A building-block dragonfly in the 8 mm system needs the middle of its floor, 50,000 a year, lying on a table indoors. Measured from its centre, with x along the model, end frames stand at x = ±28.1 mm and rim beams at y = ±44.1. Each end frame is held by two level pins at y = ±8, and each rim beam by two at x = ±16, all 3.9 mm above the table. Upright pegs enter from above at (-24, ±16), (0, ±16) and (±24, ±24); a motor rests 7.8 mm above the table. All pins reach 7.75 mm into the part and need a 4.9 mm hole with a 6.1 x 0.95 recess at each end, 7.8 mm face to face. It carries about 3 N of model, and up to 60 N of hand push at each peg.

The pins set the thickness at 7.8 mm, and the neighbours leave room for 55.8 x 87.8 mm. A solid plate of that size would hold 38 cm³ of plastic and sink as it cools. I make it a frame with one cross bar at x = 0, where two of the upright pegs land. The two openings, 16.2 x 72.2 mm, take out nearly half the material.

It is injection moulded in ABS. The bars have 33 upright holes on the 8 mm grid, more than the eight that are needed, so the builder can add to the floor. Small triangular pockets between neighbouring holes even out the walls. The eight level holes replace upright ones at their places and are formed by side cores. Behind each, a notch 1 mm deep gives the pin's barb room to open. The sides have 0.7 degrees of draft from a parting line at mid height.

CAD program (CadQuery, mm):

```python
"""Main frame. The origin is its centre; z = 0 is at mid height, 3.9 mm above the table."""

import math
import cadquery as cq

SIDES = (-1, 1)  # near (left) and far (right)
PITCH = 8
PLAY = 0.1  # off each face, so that neighbours never bind
THICK = WIDE = PITCH - 2 * PLAY
HOLE, RECESS, RECESS_DEEP = 4.9, 6.1, 0.95
DRAFT = 0.7
LEAN = math.tan(math.radians(DRAFT))


def window(long, wide, thick):
    """An opening that widens to both sides of the parting line."""
    high = thick / 2 + 1
    grow = 2 * LEAN * high
    return (
        cq.Workplane("XY")
        .workplane(offset=-high)
        .rect(long + grow, wide + grow)
        .workplane(offset=high)
        .rect(long, wide)
        .workplane(offset=high)
        .rect(long + grow, wide + grow)
        .loft(ruled=True)
    )


def pin_hole(thick=THICK):
    """The round hole, with a recess at each end for a pin's collar or barb."""
    r, mouth, face, seat = HOLE / 2, RECESS / 2, thick / 2 + PLAY, thick / 2 - RECESS_DEEP
    profile = [
        (0, -face),
        (mouth + 0.02, -face),
        (mouth - 0.02, -seat),
        (r, -seat),
        (r, seat),
        (mouth - 0.02, seat),
        (mouth + 0.02, face),
        (0, face),
    ]
    return cq.Workplane("XZ").polyline(profile).close().revolve(360, (0, 0, 0), (0, 1, 0))


def dimples(thick):
    """The coring between two holes of a beam: a pair in the top, a single one in the underside."""
    right = [(-0.95, -2.95), (0.95, -2.95), (0, -1.4)]
    left = [(0.95, 2.95), (-0.95, 2.95), (0, 1.4)]
    top = (
        cq.Workplane("XY", origin=(0, 0, thick / 2))
        .polyline(right).close()
        .polyline(left).close()
        .extrude(-RECESS_DEEP, taper=2)
    )
    bottom = (
        cq.Workplane("XY", origin=(0, 0, -thick / 2))
        .polyline(right).close()
        .extrude(RECESS_DEEP, taper=2)
    )
    return top.solids().vals() + bottom.solids().vals()


def path_holes(*corners):
    """The holes along a beam's corners, counted in pitches."""
    holes = [corners[0]]
    for a, b in zip(corners, corners[1:]):
        count = max(abs(b[0] - a[0]), abs(b[1] - a[1]))
        holes += [(a[0] + (b[0] - a[0]) * k // count, a[1] + (b[1] - a[1]) * k // count) for k in range(1, count + 1)]
    return holes


def drill(body, holes, skip=()):
    """Pin holes at these grid points, with coring between neighbours."""
    plain = [h for h in dict.fromkeys(holes) if h not in skip]
    pin = pin_hole().val()
    coring = dimples(THICK)
    tools = [pin.moved(cq.Location((x * PITCH, y * PITCH, 0))) for x, y in plain]
    for a, b in zip(holes, holes[1:]):
        if a in plain and b in plain:
            middle = ((a[0] + b[0]) * PITCH / 2, (a[1] + b[1]) * PITCH / 2, 0)
            angle = math.degrees(math.atan2(b[1] - a[1], b[0] - a[0]))
            place = cq.Location(middle, (0, 0, 1), angle)
            tools += [dimple.moved(place) for dimple in coring]
    return body.cut(cq.Compound.makeCompound(tools))


MAIN_ALONG_X, MAIN_ALONG_Y = [(x, y) for x in (-3, 3) for y in SIDES], [(x, y) for x in (-2, 2) for y in (-5, 5)]
long = 7
wide = 11
bars = [0]
along_x = MAIN_ALONG_X
along_y = MAIN_ALONG_Y

a, b = (long - 1) // 2, (wide - 1) // 2
plan = cq.Sketch().rect(2 * a * PITCH + WIDE, 2 * b * PITCH + WIDE).vertices().fillet(WIDE / 2)
part = (
    cq.Workplane("XY")
    .placeSketch(plan)
    .extrude(THICK / 2, taper=DRAFT)
    .mirror("XY", union=True)
)
for left, right in zip((-a, *bars), (*bars, a)):
    opening = window((right - left) * PITCH - WIDE, 2 * b * PITCH - WIDE, THICK)
    part = part.cut(opening.translate(((left + right) * PITCH / 2, 0, 0)))

part = drill(part, path_holes((-a, -b), (a, -b), (a, b), (-a, b), (-a, -b)), skip=along_x + along_y)
for x in bars:
    part = drill(part, path_holes((x, 1 - b), (x, b - 1)))

barb_long, barb_wide = 2 * RECESS_DEEP + 0.1, RECESS + 0.2

pin_x = pin_hole().rotate((0, 0, 0), (0, 1, 0), 90)
room_x = window(barb_long, barb_wide, THICK)  # room for the pin's barb
for x, y in along_x:
    inward = -math.copysign(1, x)
    part = part.cut(pin_x.translate((x * PITCH, y * PITCH, 0)))
    part = part.cut(room_x.translate((x * PITCH + inward * THICK / 2, y * PITCH, 0)))

pin_y = pin_hole().rotate((0, 0, 0), (1, 0, 0), 90)
room_y = window(barb_wide, barb_long, THICK)
for x, y in along_y:
    inward = -math.copysign(1, y)
    part = part.cut(pin_y.translate((x * PITCH, y * PITCH, 0)))
    part = part.cut(room_y.translate((x * PITCH, y * PITCH + inward * THICK / 2, 0)))

result = part
```
